The middle piece of a double universal joint between two sections of a pipe crawler. It sits inside a rubber bellows and lets the train bend in any plane. The datum is the centre of the first cross ring; the second lies at z 50.

What it has to do:
- Hold both cross rings (30.8 mm across, 8 mm thick) on 5 mm pins along x.
- Let the yokes at either end swing 52° about x, then stop them. Their lugs lie on y, from 15.5 to 21 mm off the axis, are 11 mm wide and end 5.5 mm past the cross.
- Pass a cable bundle 16 mm across.
- Stay inside the bellows, about 59 mm clear.
- Carry a 900 N pull.

Forty are needed a year. The inside is dry, but the train is bent and straightened at every elbow.

I start from a tube 42 mm outside and 28 mm inside, which leaves the cables room and stays well clear of the bellows.

Each end is milled to two round-ended lugs on x, 11 mm wide and 5.5 mm thick. Half the pull, 450 N, goes through each, about 15 MPa of plain tension beside the pin hole. The cross ring takes hold of the pin some 5.1 mm inside the lug's middle, so the lug also bends. It is weakest beside the hole, where 6 mm of width and, under the round outside, about 5.1 mm of thickness are left: 450 N x 5.1 mm over 6 x 5.1²/6 = 26 mm³ is 88 MPa, and with the 15 MPa of tension about 103 MPa. 6061-T6 yields near 275 MPa, so the lugs hold. The holes are 0.015 mm under pin size, so the pins stay put.

A yoke's lug swung by 52° dips 19.9 mm past the cross. I cut down to 20.2 mm from both ends, which leaves a closed ring 9.6 mm high in the middle to tie the four lugs together.

Stop pads stand on y. Their tips, 19 mm off the axis and 11.8 mm from the cross, meet the lug's back at 52°. A tip alone would be 2 mm thick over 8.4 mm of height, so a foot thickens its lower 4.7 mm to 5.2 mm.

Turned 6061 with milled ends needs no tooling.

The part in build123d (millimetres):

```python
"""Joint link."""

import math
from build123d import *

def polar(r, angle):
    return Vector(r * math.cos(math.radians(angle)), r * math.sin(math.radians(angle)))


BELLOWS_L = 90
LINK_BORE = 28
CROSS_AT, CROSS_SWING = 20, 52  # an elbow of 1.5 diameters in the 120 mm bore asks for 49 degrees
LINK_L = BELLOWS_L - 2 * CROSS_AT
LUG_D, LUG_GAP, LUG_W, LUG_H = 42, 31, 11, 20.2
STOP_W, STOP_R, STOP_FOOT = 13, 19, (15.8, 15.5)  # at full swing a lug's back lands on a pad between the other piece's lugs
STOP_H = round((LUG_D / 2 - polar(STOP_R, CROSS_SWING).X) / math.sin(math.radians(CROSS_SWING)), 2)  # from the cross's middle
CROSS_PIN = 5
CROSS_PRESS = 0.015
LINK = [(LINK_BORE, -LUG_W / 2), (LUG_D, -LUG_W / 2), (LUG_D, LINK_L + LUG_W / 2), (LINK_BORE, LINK_L + LUG_W / 2)]
DOWN = (Align.CENTER, Align.CENTER, Align.MAX)


def section(profile):
    """The half section of a turned profile, in the XZ plane."""
    points, ends, edges = [Vector(d / 2, 0, z) for d, z, *_ in profile], [], []
    for k, (_, _, *edge) in enumerate(profile):
        corner, size = points[k], edge[0] if edge else 0
        back, ahead = (points[k - 1] - corner).normalized(), (points[(k + 1) % len(points)] - corner).normalized()
        half = math.radians(back.get_angle(ahead)) / 2
        run = size if size >= 0 else -size / math.tan(half)
        ends.append((corner + back * run, corner + ahead * run))
        if size > 0:
            edges.append(Edge.make_line(*ends[k]))
        elif size < 0:
            edges.append(Edge.make_three_point_arc(ends[k][0], corner + (back + ahead).normalized() * (size - size / math.sin(half)), ends[k][1]))
    edges += [Edge.make_line(ends[k - 1][1], ends[k][0]) for k in range(len(ends))]
    return Face(Wire(edges))


def turn(profile):
    revolve(section(profile), Axis.Z)


def radial(angle, r, z):
    """A place on a round, with its z pointing outward."""
    return Rot(0, 0, angle) * Pos(r, 0, z) * Rot(0, 90, 0)


def drilled(d, depth, lead_in=0):
    Cylinder(d / 2, depth, align=DOWN, mode=Mode.SUBTRACT)
    if lead_in:
        Cone(d / 2, d / 2 + lead_in, lead_in, align=DOWN, mode=Mode.SUBTRACT)


def bar(start, end, width, mode=Mode.ADD):
    """In a sketch: a round-ended bar."""
    start, end = Vector(start), Vector(end)
    SlotCenterPoint((start + end) / 2, end, width, mode=mode)


def cut_lugs(base, pivot, pad_steps):
    """Leaves two round-ended lugs on x, from the base to the pivot, with the holes for the cross's pins, and two stop pads on y."""
    way = math.copysign(1, pivot - base)
    with BuildSketch() as outline:
        with Locations((0, base + way * 15)):
            Rectangle(60, 30)
        bar((0, pivot - way * 30), (0, pivot), LUG_W, Mode.SUBTRACT)
    with BuildPart(mode=Mode.PRIVATE) as waste:
        extrude(Plane.YZ * outline.sketch, 30, dir=(1, 0, 0), both=True)
        with Locations((0, 0, base + way * 15)):
            Box(LUG_GAP, 60, 30)
        for r, below in pad_steps:
            with Locations(*[(0, side * (r + 5), pivot - way * (below + 15)) for side in (-1, 1)]):
                Box(STOP_W, 10, 30, mode=Mode.SUBTRACT)
    add(waste.part, mode=Mode.SUBTRACT)
    with Locations(*[radial(a, LUG_D / 2, pivot) for a in (0, 180)]):
        drilled(CROSS_PIN - CROSS_PRESS, 8, 0.5)


with BuildPart() as link:
    turn(LINK)
    for base, pivot in ((LUG_H, 0), (LINK_L - LUG_H, LINK_L)):
        cut_lugs(base, pivot, [(STOP_R, STOP_H), STOP_FOOT])

result = link.part
```
